Please design the screw that closes the filling hole of a small brake-fluid reservoir on a bicycle handlebar. The oil behind it is mineral oil at air pressure. A mechanic takes it out to bleed the brake, and it sits in rain and road salt.

Take the seat under the head as zero. The aluminium cover has an M5 x 0.8 thread from 0.8 to 6.3 mm below the seat, and the screw should not reach further. A 4.5 x 1 mm O-ring lies in a recess 7.4 mm wide and 0.8 mm deep in the seat. Round the seat is a pocket 10.4 mm in diameter and at least 1.8 mm deep, and nothing should stand above it. We need 100,000 a year.

There is hardly any load, so the screw is cheap cold-heading steel, C10C, headed with a rolled thread and blackened, which needs a film of oil or grease against the salt.

The head is 10 mm across and 1.8 mm high. It fits the 10.4 mm pocket without standing proud, and it bears on a ring of metal outside the 7.4 mm recess. It therefore stops on metal, and the O-ring is squeezed from 1 to 0.8 mm whatever the mechanic's torque.

Under the head a plain neck of 4.5 mm, the size of the blank before rolling, passes through the O-ring. The thread runs from 0.8 to 6.3 mm and ends level with the cover's thread.

A 2.5 mm hexagon socket, 2 mm deep, takes the key, since there is no room for a wrench round the head.

The model, in OpenSCAD:

```openscad
// Filler screw.

$fn = 96;

eps = 0.01;

// Thread
d = 5;
pitch = 0.8;
start = -6.3;
end = -0.8;

// Head
head_d = 10;
head_height = 1.8;

// Hexagon socket
across_flats = 2.5;
top = 1.8;
bottom = -0.2;

function flat_head(d, height, chamfer = 0.3) = [
    [d / 2, 0],
    [d / 2, height - chamfer],
    [d / 2 - chamfer, height],
    [0, height]
];

// Above the thread the neck stays at the blank's size.
function screw_profile(d, pitch, start, end, head) =
    let (neck = (d - 0.65 * pitch) / 2)
    concat(
        [
            [0, start],
            [neck - 0.3, start],
            [d / 2, start + 0.6],
            [d / 2, end],
            [neck, end],
            [neck, 0]
        ],
        head
    );

// A headed screw: z = 0 under the head, with a hexagon socket.
module headed(profile, across_flats, top, bottom) {
    difference() {
        rotate_extrude()
            polygon(profile);
        translate([0, 0, bottom])
            cylinder(d = across_flats / cos(30), h = top - bottom + eps, $fn = 6);
    }
}

headed(
    screw_profile(d, pitch, start, end, flat_head(head_d, head_height)),
    across_flats, top, bottom
);
```
